A centrifuge recognises its rotor by four magnets passing a sensor. This part holds them under the rotor's hub at up to 4,500 rpm.

Measure down from the hub foot's flat underside, which is 67 mm across. A boss on the foot, 29.96 mm in diameter, reaches 2.5 mm down. The foot has three M3 threads at 28 mm radius, at 15, 135 and 255 degrees, for M3×8 countersunk screws; about 6 mm of thread is available.

The magnets are discs 4 mm across and 2 mm thick, at 22 mm radius, at 45, 105, 225 and 285 degrees. The sensor's face is 5 mm down, and 2 mm of running gap is wanted. Magnets should sit close to the sensor, yet must never drop out, even after repeated washing and steam at 121 °C. Plan for 600 a year.

The 5 mm down to the sensor, less the running gap, leaves a ring 3 mm thick. It is turned from 6061-T6 tube, which is non-magnetic and lets the field through.

The magnet pockets open upward, so the foot closes them and a magnet cannot fall toward the sensor even if its epoxy lets go. Each pocket is 4.2 mm across and 2.2 mm deep, which leaves a 0.8 mm floor below and room for the potting.

The 30 mm bore fits closely on the boss and centres the ring; the boss stops 0.5 mm above the underside. The outside matches the foot at 67 mm. Countersinks from below put the screw heads 0.5 mm under the surface, clear of the sensor, and still leave about 1 mm of straight hole above each cone. Every screw is 30 degrees or more from a magnet.

The part in FreeCAD (millimetres):

```python
"""Code ring. Its underside, toward the sensor, lies on z = 0; the hub foot's underside is at z = 3, and z points up."""

import FreeCAD as App
import Part
from FreeCAD import Vector
from math import cos, radians, sin

EDGE = 0.5
M3_CLEAR = 3.4
CODE_D, CODE_T = 67, 3
CODE_BORE = 30  # H7
CODE_SCREW_R = 28
CODE_SCREW_SINK = 0.5
CODE_SCREW_ANGLES = (15, 135, 255)
MAGNET_R = 22
MAGNET_ANGLES = (45, 105, 225, 285)  # in opposite pairs, for balance
POCKET_D, POCKET_H = 4.2, 2.2  # the magnets are potted flush in heat-cured epoxy
HEAD_D, HEAD_RIM = 5.5, 0.4
CODE_SINK_R = HEAD_D / 2 + HEAD_RIM + CODE_SCREW_SINK


def polar(r, angle):
    return r * cos(radians(angle)), r * sin(radians(angle))


CODE_SCREWS = [polar(CODE_SCREW_R, a) for a in CODE_SCREW_ANGLES]
MAGNETS = [polar(MAGNET_R, a) for a in MAGNET_ANGLES]

ring = Part.makeCylinder(CODE_D / 2, CODE_T)
ring = ring.cut(Part.makeCylinder(CODE_BORE / 2, CODE_T))
ring = ring.makeChamfer(EDGE, [e for e in ring.Edges if isinstance(e.Curve, Part.Circle)])
for x, y in MAGNETS:
    ring = ring.cut(Part.makeCylinder(POCKET_D / 2, POCKET_H, Vector(x, y, CODE_T - POCKET_H)))
for x, y in CODE_SCREWS:
    ring = ring.cut(Part.makeCylinder(M3_CLEAR / 2, CODE_T, Vector(x, y, 0)))
    ring = ring.cut(Part.makeCone(CODE_SINK_R, 0, CODE_SINK_R, Vector(x, y, 0)))

result = ring
Part.show(result)
```
